This piece hangs a robot's upper arm from its shoulder. Origin: where the vertical roll axis z crosses the lift axis y.

- Lift drive: flange face at y = 50. Six 5 mm pins on a 36 mm circle, the first along x, stand 4.5 mm out; six M4 threads on a 35 mm circle lie midway between them.
- Roll drive, below: flange face at z = 30. Six 4 mm pins on 32 mm, the first along x, stand 3.5 mm out; six M3 threads on 31 mm lie midway.
- The roll drive's 4 mm stop pin runs on a 58.5 mm circle and reaches z = 32.25. It turns 120 degrees each way from -y and must stop 5 degrees later.
- The arm's head needs an 80 mm cylinder below z = 30. The roll drive's two plugs turn with it and must clear the back: at mid-roll they stand out in front to y = -45, together 29.6 mm wide, from z = -20.5 to -15.1.
- A cover of 70.6 mm inside, open 48.8 mm wide behind, centres on top with a 37.6 mm spigot. Its two M2 screws stand at x = -19.5 and 19.5, y = 21.

Stall torques are 35 N m at the lift and 25 at the roll. Sideways, about x, the arm can load it with 70 N m: lifted by 60 degrees and blocked at the hand, it takes the stall of the waist drive, 75 N m, and of the swing drive, 35, together. 50 a year.

Two drive faces at a right angle, close together, call for a plain angle. I mill it from 7075-T6, from below and from above, then drill and ream it for the lift drive.

The top is 9 mm thick and 48 wide, which passes the cover's opening. A 38 mm well leaves 4 mm under the roll screws' heads and centres the cover. The back plate is hollowed to 86 mm round the arm, so it is 7 mm thick in the middle and 14 at its edges. The sideways 70 N m bends the back most. Taken as 7 mm thick throughout above its screws, it sees 70,000 / 392 = 179 MPa, and 7075-T6 yields at about 480.

Pin holes are reamed 0.05 mm over the pins, so that all six go in. Screw friction carries first; if it slips, the pins take the stall after at most 0.05 mm. The stop pin passes round the front of the top and runs into a notch, 2.55 mm deep, in the underside of either edge. The notches' round ends, 35 degrees behind the x axis on either side, are the stops. Two M2 threads hold the cover.

CAD program (FreeCAD, mm):

```python
"""Roll housing. A milled angle that hangs the roll drive by its flange from the lift drive's flange"""

import math
import FreeCAD as App
import Part
from FreeCAD import Vector

ARM_AXES = {"arm roll": (-2.5, -120, 120)}
CLEAR = {3: 3.4, 4: 4.5}
COUNTERBORE = {4: 8}
LEAD_IN = 0.3
BEARINGS = {"X40": (40, 50, 6), "X45": (45, 58, 7)}  # X: thin four-point contact


class Drive:
    """A drive stands on its rear face at z = 0, and its output face is at z = length. Its sockets look along +y."""

    def __init__(self, length, rim_screw, output_screw, output_bearing, pins, stop_pin, proud, lip):
        self.length = length
        self.rim_screw = rim_screw  # thread, circle, length at the front, length at the rear
        self.output_screw = output_screw  # thread, circle
        self.output_bearing = output_bearing
        self.pins = pins  # output pins, which go on through the flange into the link: diameter, length, circle
        self.stop_pin = stop_pin  # diameter, length
        self.front_z = length - proud  # proud: output face above the bearing ring
        self.bearing_z = self.front_z - lip - output_bearing[2]


SPIGOT, NIP = 1, 0.25  # the gap that lets the screws clamp an output bearing that is up to 0.15 narrow (ISO 492)
DOWEL_PLAY = 0.05
STOP_ANGLE, STOP_SPARE, STOP_PLAY = 90, 5, 0.3  # where the stop pin stands; degrees from a range's end to its stop; play round the pin
OUTPUT_HOLES = 6
MEDIUM = Drive(64.5, (3, 65.5, 25, 16), (4, 35), BEARINGS["X45"], (5, 28, 36), (4, 10), proud=1.5, lip=1.5)
SMALL = Drive(56.5, (2.5, 58.5, 25, 16), (3, 31), BEARINGS["X40"], (4, 26, 32), (4, 10), proud=1.5, lip=1.5)
LIFT_FACE_Y = 50  # the lift drive lies behind the shoulder
PLATE_GRIP = 4
TRUSS_HALF = 18
ROLL_COVER_SCREWS = [(-19.5, 21), (19.5, 21)]
ROLL_FACE_Z = 30
ROLL_TOP_Z = 39
ROLL_HALF, ROLL_NOSE, ROLL_ROOM, ROLL_LOW = 24, 22, 86, -22.5  # the roll housing: half its width, its front, the diameter that it leaves the upper arm, its lower end
ROLL_WELL, ROLL_BORES = 38, (20, 22)  # for the roll screws' heads; at the roll and the lift drive
CAP_SCREW = 2


def polar(radius, angle):
    return radius * math.cos(math.radians(angle)), radius * math.sin(math.radians(angle))


def circle_of(diameter, count, start=0):
    """Evenly spaced points on a bolt circle."""
    return [polar(diameter / 2, start + 360 * k / count) for k in range(count)]


def rounds(points, d, z0, z1, at=App.Placement()):
    """Round holes along z of the frame at, from z0 to z1."""
    return [Part.makeCylinder(d / 2, z1 - z0, Vector(x, y, z0)).transformed(at.toMatrix()) for x, y in points]


def lead_ins(points, d, z, at=App.Placement(), size=LEAD_IN):
    """Chamfers the mouths, at z, of holes that run up from there."""
    return [Part.makeCone(d / 2 + size, d / 2 - size, 2 * size, Vector(x, y, z)).transformed(at.toMatrix()) for x, y in points]


def output_holes(s):
    return circle_of(s.output_screw[1], OUTPUT_HOLES, 30)


def pin_holes(s):
    return circle_of(s.pins[2], OUTPUT_HOLES)


LIFT_DRIVE = App.Placement(Vector(0, LIFT_FACE_Y + MEDIUM.length, 0), App.Rotation(Vector(1, 0, 0), 90))
ROLL_DRIVE = App.Placement(Vector(0, 0, ROLL_FACE_Z - SMALL.length), App.Rotation(Vector(0, 0, 1), 180))  # its plugs look forward, so that they stay clear of the roll housing through the whole roll


def plate_seat(s, at):
    """A milled link's reamed holes for a drive's pins, and the counterbored holes for its screws."""
    face, far = s.length, s.length + TRUSS_HALF
    pin, thread = s.pins[0], s.output_screw[0]
    holes = rounds(pin_holes(s), pin + DOWEL_PLAY, face, far, at)
    holes += lead_ins(pin_holes(s), pin, face, at)
    holes += rounds(output_holes(s), CLEAR[thread], face, far, at)
    if s is not SMALL:
        holes += rounds(output_holes(s), COUNTERBORE[thread], face + PLATE_GRIP, far, at)
    return holes


STOPS = {"arm roll": (SMALL, -1, 0)}


def stop_angles(joint):
    """Where the stop pin stands when it meets either stop, seen from the flange."""
    _, sense, zero = STOPS[joint]
    first, last = sorted(STOP_ANGLE - zero - sense * angle for angle in ARM_AXES[joint][1:])
    return first - STOP_SPARE, last + STOP_SPARE


def stop_top(s):
    return s.bearing_z + SPIGOT + NIP + s.stop_pin[1] + STOP_PLAY


def stop_way(joint):
    """The way of a drive's stop pin; its round ends cradle the pin."""
    s, (first, last) = STOPS[joint][0], stop_angles(joint)
    radius, half = s.rim_screw[1] / 2, s.stop_pin[0] / 2 + STOP_PLAY
    inner, outer, middle = radius - half, radius + half, (first + last) / 2

    def point(r, angle):
        return Vector(*polar(r, angle), 0)

    outline = [
        Part.Arc(point(outer, first), point(outer, middle), point(outer, last)),
        Part.Arc(point(outer, last), point(radius, last) + point(half, last + 90), point(inner, last)),
        Part.Arc(point(inner, last), point(inner, middle), point(inner, first)),
        Part.Arc(point(inner, first), point(radius, first) + point(half, first - 90), point(outer, first)),
    ]
    return Part.Face(Part.Wire([arc.toShape() for arc in outline]))


def stop_groove(joint, at):
    """That way in the link on the drive's flange."""
    s = STOPS[joint][0]
    way = stop_way(joint).translated(Vector(0, 0, s.front_z))
    return way.extrude(Vector(0, 0, stop_top(s) - s.front_z)).transformed(at.toMatrix())


def roll_top():
    top = Part.makeBox(2 * ROLL_HALF, ROLL_NOSE + LIFT_FACE_Y, ROLL_TOP_Z - ROLL_FACE_Z, Vector(-ROLL_HALF, -ROLL_NOSE, ROLL_FACE_Z))
    corners = [e for e in top.Edges if e.CenterOfMass.y < -ROLL_NOSE + 0.1 and abs(e.CenterOfMass.x) > ROLL_HALF - 0.1]
    return top.makeFillet(ROLL_NOSE, corners)


def roll_back():
    """The plate on the lift drive, hollowed for the upper arm."""
    high = ROLL_FACE_Z - ROLL_LOW
    back = Part.makeBox(2 * ROLL_HALF, LIFT_FACE_Y, high, Vector(-ROLL_HALF, 0, ROLL_LOW))
    return back.cut(Part.makeCylinder(ROLL_ROOM / 2, high, Vector(0, 0, ROLL_LOW)))


part = roll_top().fuse(roll_back()).removeSplitter()

cuts = rounds([(0, 0)], ROLL_WELL, ROLL_FACE_Z + PLATE_GRIP, ROLL_TOP_Z)
cuts += rounds([(0, 0)], ROLL_BORES[0], ROLL_FACE_Z, ROLL_TOP_Z)
cuts += rounds([(0, 0)], ROLL_BORES[1], MEDIUM.length, MEDIUM.length + TRUSS_HALF, LIFT_DRIVE)
cuts += plate_seat(SMALL, ROLL_DRIVE)
cuts += plate_seat(MEDIUM, LIFT_DRIVE)
cuts.append(stop_groove("arm roll", ROLL_DRIVE))
cuts += rounds(ROLL_COVER_SCREWS, CAP_SCREW, ROLL_TOP_Z - 4.5, ROLL_TOP_Z)
for tool in cuts:
    part = part.cut(tool)

result = part.removeSplitter()
Part.show(result)
```
